Behind a cabinet's 1 mm side panel, a sliding bolt must catch the corner post and let go when moved 7 mm inboard. Distances run from the panel's edge and its outer face. The post's catch is a lip from 2 to 4 beyond the edge, its back 6 deep; another part of the post lies 17.2 deep and ends 10 inboard. The bolt leaves through a notch 20 wide that starts 5.5 deep. It fits over a finger cup 19 × 22 and 7.5 deep, centred 24 inboard, whose screw boss ends 16.5 deep and takes a 2.9 screw. A 5.5 mm spring lies 4.1 deep, from 33.5 to 49 inboard. Its inboard end bears on a tab lanced from the panel, 5 wide and 7.5 deep, from 49 to 50 inboard, and the bolt must slide over this tab. The panel is refitted by pushing it home, so the bolt must ride over the lip by itself. It should hold a 100 N pull. Yearly need: 12,000, indoors.

I make the bolt as a moulded hood in PA6-GF30 with 1.5 walls. It drops over the cup with 0.3 of play in all and rests on the boss, where the screw clamps it. A channel at the back covers the spring.

The tongue is 18 wide and reaches 6.5 past the panel's edge, so it overlaps the lip fully and is clear of it after 7 mm. Its front face is 6.5 deep, half a millimetre behind the lip.

A pull of 100 N acts up to 17 mm from the hood. The 2 mm tongue alone would see 1,700 / 12 = 140 MPa, too much for this nylon. Three ribs on its back bring that down to about 20. They end at 16.3, clear of the post.

The ribs' ends are cut to a ramp at 36° to the push, steep enough that friction does not lock it as it rides over the lip. The core comes out from the panel side, so no slides are needed.

The part in FreeCAD (millimetres):

```python
"""Latch bolt. Hood behind the panel, with the tongue in front and the spring's channel behind."""

import math

import FreeCAD as App
import Part
from FreeCAD import Vector

DRAFT = 1
SIDE_T = 1
CUP = (19, 22, 7.5)
CUP_X = -24
LATCH_WALL = 1.5
LATCH_PLAY = 0.3
BOLT_H = 16.5
TONGUE = 6.5
TONGUE_W = 18
TONGUE_Z = 6.5
TONGUE_T, RAMP_TOP = 2, 16.3
LATCH_SPRING = dict(wire=0.5, outer=5.5, active_coils=8, free_length=21, fitted_length=15.5)
LANCE = (7, 5)
SPRING_X = CUP_X - CUP[0] / 2 - LATCH_SPRING["fitted_length"]
BOLT_Z = SIDE_T + LATCH_PLAY
BOLT_ROOM, SPRING_ROOM = (CUP[0] + 0.3, CUP[1] + 0.3), (LATCH_SPRING["outer"] + 1, LANCE[0] + 1.5)


def rounded_rect(x, z, size, radius, inset=0):
    """Wire of a rectangle with rounded corners, centred on (x, 0, z) and moved in by inset."""
    dx, dy = size[0] / 2 - radius, size[1] / 2 - radius
    arcs = [
        Part.makeCircle(
            radius - inset, Vector(x + sx * dx, sy * dy, z), Vector(0, 0, 1), start, start + 90
        )
        for sx, sy, start in [(1, 1, 0), (-1, 1, 90), (-1, -1, 180), (1, -1, 270)]
    ]
    edges = []
    for arc, following in zip(arcs, arcs[1:] + arcs[:1]):
        edges += [arc, Part.makeLine(arc.Vertexes[-1].Point, following.Vertexes[0].Point)]
    return Part.Wire(edges)


def drafted_block(x, size, radius, top):
    """Block with rounded corners, drafted from BOLT_Z up to top."""
    inset = (top - BOLT_Z) * math.tan(math.radians(DRAFT))
    return Part.makeLoft(
        [rounded_rect(x, BOLT_Z, size, radius), rounded_rect(x, top, size, radius, inset)],
        True,
        True,
    )


def drafted_rib(x0, x1, y, width, bottom, top):
    """Rib with sharp corners, drafted from bottom up to top."""
    sections = []
    for z in (bottom, top):
        inset = (z - bottom) * math.tan(math.radians(DRAFT))
        xa, xb = x0 + inset, x1 - inset
        ya, yb = y - width / 2 + inset, y + width / 2 - inset
        sections.append(
            Part.makePolygon(
                [
                    Vector(xa, ya, z),
                    Vector(xb, ya, z),
                    Vector(xb, yb, z),
                    Vector(xa, yb, z),
                    Vector(xa, ya, z),
                ]
            )
        )
    return Part.makeLoft(sections, True, True)


def bolt_hollow():
    """Room for the slider's cup, for the spring, under the tongue, and for the screw."""
    return drafted_block(CUP_X, BOLT_ROOM, 1, BOLT_H).multiFuse(
        [
            drafted_block(SPRING_X + 6, (24, SPRING_ROOM[0]), 1, SPRING_ROOM[1]),
            drafted_block(0, (2 * -CUP_X, TONGUE_W + 1), 1, TONGUE_Z),
            Part.makeCylinder(1.6, LATCH_WALL, Vector(CUP_X, 0, BOLT_H)),
        ]
    )


w = LATCH_WALL
bolt = drafted_block(CUP_X, (BOLT_ROOM[0] + 2 * w, BOLT_ROOM[1] + 2 * w), w, BOLT_H + w).fuse(
    drafted_block(SPRING_X + 8, (20, SPRING_ROOM[0] + 2 * w), w, SPRING_ROOM[1] + w)
)

root = CUP_X + BOLT_ROOM[0] / 2 + 0.5
tongue = Part.makeBox(TONGUE - root, TONGUE_W, TONGUE_T, Vector(root, -TONGUE_W / 2, TONGUE_Z))
ribs = [drafted_rib(root, TONGUE, y, w, TONGUE_Z + TONGUE_T, RAMP_TOP) for y in (-6, 0, 6)]
# the lead-in that rides over the post, steep enough not to lock itself
lead_in = Part.Face(
    Part.makePolygon(
        [
            Vector(TONGUE, -TONGUE_W, TONGUE_Z + 0.8),
            Vector(TONGUE, -TONGUE_W, RAMP_TOP),
            Vector(0, -TONGUE_W, RAMP_TOP),
            Vector(TONGUE, -TONGUE_W, TONGUE_Z + 0.8),
        ]
    )
).extrude(Vector(0, 2 * TONGUE_W, 0))

result = bolt.multiFuse([tongue] + ribs).cut(lead_in).cut(bolt_hollow()).removeSplitter()
Part.show(result)
```
